- Holds the moving end of a cable chain above a robot carriage.
- Datum: chain centre line (x = 0), carriage top (z = 0), rear pin of the chain's end link (y = 0, rearward positive).
- End link: underside at z = 146.7, M6 screws at x = ±75, y = -32 and -68. Behind the pin the next link swings down by up to 36°.
- Cable clamp: M6 at x = ±90, y = -126. Earth screw: M6 at x = -117, y = -91.
- Carriage: M10 threads at x = ±100, y = 36. It ends in a notch at y = 59.
- A post's foot stands at x = 137.
- Nothing below the link can be reached with a spanner.
- The chain pulls or pushes with 300 N along y, at the height of the pin, z = 174.2. 40 a year.

Everything here is screwed from above, so the bracket itself must hold the threads. In 8 mm S235 plate an M6 gets eight full turns. Seven are tapped after bending: four for the link, two for the clamp and one for the earth.

The plate is laser cut and folded twice into a Z, 260 mm wide, which stays 7 mm clear of the post's foot. The upper flange runs forward under link and clamp. The riser stands just in front of the pin, and the lower flange goes back to two 11 mm holes for the M10 screws, ending 5 mm before the notch.

The inside bend radius is 10 mm, so the upper corner is rounded by 18 mm outside. That lets the hanging link swing past it.

Thickness follows from the threads, not from strength: 300 N x 174 mm on 260 x 8 mm is 19 MPa.

The model, in OpenSCAD:

```openscad
/*
Chain shelf. It runs along its own x, which is the brief's y; its own y is the brief's x reversed.

x = 0 is the front face of the riser, at the brief's y = -11.7; z = 0 is the carriage top.
*/

$fn = 96;

eps = 0.01;

CLEAR_10 = 11;
THREAD_D = 6;
TROUGH_X = 20;
TOW_PIN_Y = 1715.7;  // start of the chain's last link, along the carriage
SHELF_Y = 1704;
SHELF_W = 260;
SHELF_L = 150;
SHELF_H = 146.66;
SHELF_T = 8;
SHELF_R = 10;
SHELF_FOOT = 66;
SHELF_SCREW_AT = [100, 48];
EARTH_X = -97;
EARTH_Y = 1625;
RELIEF_Y = 1590;
RELIEF_SCREW_X = 90;
SIDES = [1, -1];

TOW_SCREWS = [for (x = [-75, 75], y = [32, 68]) [TROUGH_X + x, TOW_PIN_Y - y]];
CLAMP_SCREWS = [for (s = SIDES) [TROUGH_X + s * RELIEF_SCREW_X, RELIEF_Y]];
SHELF_THREADS = concat(TOW_SCREWS, CLAMP_SCREWS, [[EARTH_X, EARTH_Y]]);
SHELF_SCREWS = [for (s = SIDES) [TROUGH_X + s * SHELF_SCREW_AT[0], SHELF_Y + SHELF_SCREW_AT[1]]];

function arc(centre, r, from, to, steps = $fn / 4) =
    [for (i = [0 : steps]) let (a = from + (to - from) * i / steps) centre + r * [cos(a), sin(a)]];

// Holes down from z, at places given in the brief's x and y
module drill(places, z, d, depth) {
    for (p = places)
        translate([p[1] - SHELF_Y, TROUGH_X - p[0], z - depth - eps])
            cylinder(d = d, h = depth + 2 * eps);
}

// The section of the sheet, with the same inside radius at each corner
module folded() {
    outer = SHELF_R + SHELF_T;
    top_bend = [-SHELF_R, SHELF_H - outer];
    foot_bend = [outer, outer];
    polygon(concat(
        [[-SHELF_L, SHELF_H - SHELF_T]],
        arc(top_bend, SHELF_R, 90, 0),
        arc(foot_bend, outer, 180, 270),
        [[SHELF_FOOT, 0], [SHELF_FOOT, SHELF_T]],
        arc(foot_bend, SHELF_R, 270, 180),
        arc(top_bend, outer, 0, 90),
        [[-SHELF_L, SHELF_H]]
    ));
}

// A folded sheet along y, centred on its length
module fold(length) {
    rotate([90, 0, 0])
        linear_extrude(length, center = true)
            folded();
}

module shelf() {
    difference() {
        fold(SHELF_W);
        drill(SHELF_THREADS, SHELF_H, THREAD_D, SHELF_T);
        drill(SHELF_SCREWS, SHELF_T, CLEAR_10, SHELF_T);
    }
}

shelf();
```
